- Minnow-shaped body and main weight of a sinking lure; 100,000 a year.
- Datum: tail face x = 0, nose towards +x, z up, mid-plane y = 0.
- Length 45 to 60 mm; mass 23.5 to 26 g; no lead.
- It holds a 0.9 mm stainless wire lying in y = 0. The wire starts at (7.82, 2.48), heading 195° (angles positive from x towards z). Straight/turn/centreline radius: 8/−40°/1.8; 2.2/217°/1.6; 13.1/−12°/1.8; 21.2/90°/1.8; 7.1/−180°/1.7; 19/180°/1.7; 6.1/−90°/1.8; 1.8 straight.
- The three loops must stay open for split rings.
- The wire takes 100 N between its upper and lower loops; the body keeps it in place.
- Two stick-on eyes, 5.5 mm across, have their bases at (45, ±2.6, 1.3), facing outwards, 15° towards the nose and 8° up.
- Fresh water, some salt, rocks.
- Tools open and shut only, without slides.

The mass has to fit in a small fish without lead, so the body is solid zinc: about 3.8 cm³ × 6.6 g/cm³ = 25 g. It is die-cast round the wire, which locks its bends in place with no fastening, then tumbled and painted.

The tool parts on y = 0, where the wire lies. Sections are slightly fuller than ellipses and lean in 3° from the parting. The body is 50.8 mm long, 15.6 mm deep and 10.4 mm thick before the fins, which rise 0.3 mm. Gill, cheek, brow and mouth are grooves no deeper than 0.35 mm.

Each eye seat has a 5.8 mm floor, 0.15 mm clear all round. The eyes tilt about 17° from the tool's pull, so the seat walls flare by 22° to avoid an undercut.

At the tail loop's neck the wire passes itself with a 0.29 mm gap. A web 0.6 mm thick fills it, because tool steel that thin would break. There is a pair of small flats at each of the other two loops.

The part in CadQuery (millimetres):

```python
"""Body."""

from math import cos, radians, sin, tan
import cadquery as cq

BODY_LENGTH = 50.8
BODY_ROWS = [  # x, belly, back, half thickness; the thickness makes up about 25 g in zinc
    (0, -2.2, 2.2, 1.8), (4, -2.5, 3.0, 2.2), (8, -2.8, 4.0, 2.7), (12, -3.4, 5.2, 3.3),
    (16, -4.4, 6.5, 4.0), (20, -5.5, 7.8, 4.6), (24, -6.3, 8.7, 5.0), (28, -6.7, 8.9, 5.2),
    (32, -6.7, 8.7, 5.2), (36, -6.5, 7.9, 5.0), (40, -5.9, 6.9, 4.5), (43.5, -5.1, 5.9, 3.9),
    (46.5, -3.9, 4.8, 3.2), (48.6, -2.7, 3.6, 2.4), (49.9, -1.5, 2.5, 1.6), (50.5, -0.7, 1.7, 0.9),
    (BODY_LENGTH, 0.1, 0.9, 0.3)]
FULLNESS, DRAFT = 1.25, 3  # a section is a little fuller than an ellipse, and leans in from the parting
GROOVES = [  # radius, depth, line (x, z)
    (0.9, 0.35, [(39.0, 5.5), (36.6, 4.1), (34.9, 1.7), (34.2, -0.8), (35.0, -3.2), (37.4, -4.8), (40.6, -5.1)]),  # gill cover
    (0.6, 0.2, [(34.9, 1.0), (35.8, -0.4), (37.0, -1.7), (38.6, -2.6), (40.4, -3.6)]),  # gill plate
    (0.6, 0.25, [(40.1, 4.4), (39.9, 2.2), (39.9, 0), (40.5, -2.3), (42.1, -3.5), (44.4, -3.4), (46.4, -2.4)]),  # cheek
    (1, 0.12, [(38.4, 6.2), (39.8, 5.9), (41.2, 5.4), (43.1, 5.0)]),  # brow
    (0.5, 0.2, [(48.2, 0.7), (49.2, 0.7), (50.3, 0.7)]),  # snout
    (0.5, 0.25, [(46.9, -2.5), (48.0, -1.6), (49.2, -0.8), (50.4, -0.1)])]  # mouth
FIN_EDGE = [(33.1, -0.2), (29.1, 1.1), (25.9, 1.7), (23.6, 1.1), (24.0, -0.9), (26.0, -2.7), (29.2, -4.2), (31.9, -3.4)]
FIN_NOTCH = [(31.4, -2.3), (33.1, -1.1)]
FIN_RISE = 0.3
FIN_TAPER = [(3.6, 1.15), (6, 0.88)]  # distance from the parting, size of the outline
RAY_R, RAY_DEPTH = 0.35, 0.15
FIN_RAYS = [[(32.2, -0.5), (28.4, 0.5), (24.0, 0.9)], [(31.4, -1.1), (28.0, -0.5), (24.2, -0.4)],
            [(31.0, -1.7), (28.2, -1.5), (25.2, -1.6)], [(30.9, -2.4), (28.8, -2.5), (26.4, -2.6)],
            [(31.3, -3.1), (29.7, -3.3), (28.0, -3.4)]]
FLATS = [(33.3, 8.4, 9, 12), (38, -6.15, -9, 174)]  # at the two loops: x, z, slope, lean
TAIL_EDGE_R = 0.3
NECK_WEB, NECK_WEB_Z = (1, 0.6, 1.3), -0.25  # metal closes the neck of the tail eye: length, thickness, height
EYE_AT, EYE_YAW, EYE_PITCH = (45, -2.6, 1.3), 15, 8
SEAT_D, SEAT_DRAFT = 5.8, 22  # room for the paint and the casting's scatter; the wall hides the eye's rim all round
WIRE = 0.9
BEND_R = 1.8  # buried bends
LOOP_R = 1.7
LOOP_X = 36.1  # the run that the line tie and the belly loop share
TIE_Z, BELLY_Z = 10.1, -8.9  # centres of the two loops
TAIL_EYE_X, TAIL_EYE_R, FLANK, FLANK_SLOPE = -3.8, 1.6, 2.2, 25  # the tail eye and its upper flank
CLIMB_SLOPE = 12
RUN_Z = 1.2  # past the leg's end the wire runs level along the middle of the body
LEG, LEG_SLOPE = 8, 15
ANCHOR, ANCHOR_Z = 1.8, -1  # the buried front end


def frame_bends():
    """The frame from its free leg on: a straight, then a bend's angle (left is positive) and radius."""
    a = radians(CLIMB_SLOPE)
    climb = (RUN_Z - BEND_R + (TAIL_EYE_R + BEND_R) * cos(a)) / sin(a)
    run_x = TAIL_EYE_X + (TAIL_EYE_R + BEND_R) * sin(a) + climb * cos(a)
    return [(LEG, -LEG_SLOPE - FLANK_SLOPE, BEND_R),
            (FLANK, 180 + FLANK_SLOPE + CLIMB_SLOPE, TAIL_EYE_R),
            (climb, -CLIMB_SLOPE, BEND_R),
            (LOOP_X - 2 * LOOP_R - BEND_R - run_x, 90, BEND_R),
            (TIE_Z - RUN_Z - BEND_R, -180, LOOP_R),
            (TIE_Z - BELLY_Z, 180, LOOP_R),
            (ANCHOR_Z - BEND_R - BELLY_Z, -90, BEND_R)]


def turned(x, y, angle):
    """The vector (x, y), turned to the left by an angle."""
    a = radians(angle)
    return cq.Vector(x * cos(a) - y * sin(a), x * sin(a) + y * cos(a), 0)


NECK = cq.Vector(TAIL_EYE_X, 0, 0) + turned(FLANK, TAIL_EYE_R + BEND_R, -FLANK_SLOPE)  # centre of the bend at the eye's neck
FRAME_START = (NECK + turned(LEG, -BEND_R, LEG_SLOPE)).toTuple()[:2]
FRAME_HEADING = 180 + LEG_SLOPE


def rod(path, radius):
    """A round rod along a path."""
    section = cq.Wire.makeCircle(radius, path.startPoint(), path.tangentAt(0))
    return cq.Solid.sweep(section, [], path)


def make_wire_frame(wire=WIRE):
    path, heading = cq.Workplane("XZ").moveTo(*FRAME_START), FRAME_HEADING
    for straight, angle, radius in frame_bends():
        chord = 2 * radius * sin(radians(abs(angle) / 2))
        path = path.polarLine(straight, heading).tangentArcPoint(turned(chord, 0, heading + angle / 2))
        heading += angle
    path = path.polarLine(ANCHOR, heading).wire()
    return rod(path.val(), wire / 2)


def body_form():
    """The smooth near half of the fish."""
    sections = []
    for x, belly, back, half in BODY_ROWS:
        shoulder = FULLNESS * half
        lean = shoulder * tan(radians(DRAFT))
        section = (
            cq.Workplane("YZ", origin=(x, 0, 0))
            .bezier([(0, back), (-shoulder, back - lean), (-half, (belly + back) / 2), (-shoulder, belly + lean), (0, belly)])
            .close()
        )
        sections.append(section.val())
    form = cq.Workplane(obj=cq.Solid.makeLoft(sections))
    return form.faces("<X").edges("<Y").fillet(TAIL_EDGE_R)


def groove(form, radius, depth, line):
    """A round groove along the flank, which runs out at both ends."""
    shape = form.val()
    points = []
    for k, (x, z) in enumerate(line):
        flank = shape.facesIntersectedByLine((x, -20, z), (0, 1, 0))[0]
        inside = cq.Edge.makeLine(cq.Vector(x, -20, z), cq.Vector(x, 20, z)).intersect(shape)
        point = min((v.Center() for v in inside.Vertices()), key=lambda p: p.y)
        normal = flank.normalAt(point)
        points.append(point + normal * (radius - depth if 0 < k < len(line) - 1 else radius + 0.05))
    return rod(cq.Edge.makeSpline(points), radius)


EYE_SEAT = (
    cq.Location(EYE_AT)
    * cq.Location((0, 0, 0), (0, 0, 1), EYE_YAW)
    * cq.Location((0, 0, 0), (1, 0, 0), 90 - EYE_PITCH)
)


def body_half():
    """The near half with its relief, before the frame is laid in."""
    form = body_form()
    raised = form.translate((0, -FIN_RISE, 0))

    outline = cq.Workplane("XZ").spline(FIN_EDGE).threePointArc(*FIN_NOTCH).close().val()
    center = cq.Face.makeFromWires(outline).Center()
    sections = [outline.scale(size).translate(center * (1 - size) + cq.Vector(0, -y, 0)) for y, size in FIN_TAPER]
    fin = cq.Workplane(obj=cq.Solid.makeLoft(sections)).intersect(raised)

    cuts = [groove(form, *g) for g in GROOVES] + [groove(raised, RAY_R, RAY_DEPTH, ray) for ray in FIN_RAYS]
    half = form.union(fin)
    for cut in cuts:
        half = half.cut(cut)

    half = half.cut(cq.Workplane(cq.Plane(EYE_SEAT)).circle(SEAT_D / 2).extrude(2, taper=-SEAT_DRAFT))

    for x, z, slope, lean in FLATS:
        flat = (
            cq.Location((x, 0, z))
            * cq.Location((0, 0, 0), (0, 1, 0), slope)
            * cq.Location((0, 0, 0), (1, 0, 0), lean)
        )
        half = half.cut(cq.Workplane(cq.Plane(flat)).rect(16, 10).extrude(2))

    length, thick, high = NECK_WEB
    web = cq.Workplane(origin=(-length / 2, -thick / 4, NECK_WEB_Z)).box(length, thick / 2, high)
    return half.union(web)


half, frame = body_half(), make_wire_frame()
body = half.union(half.mirror("XZ"))  # the far side is the same
result = body.cut(frame)
```
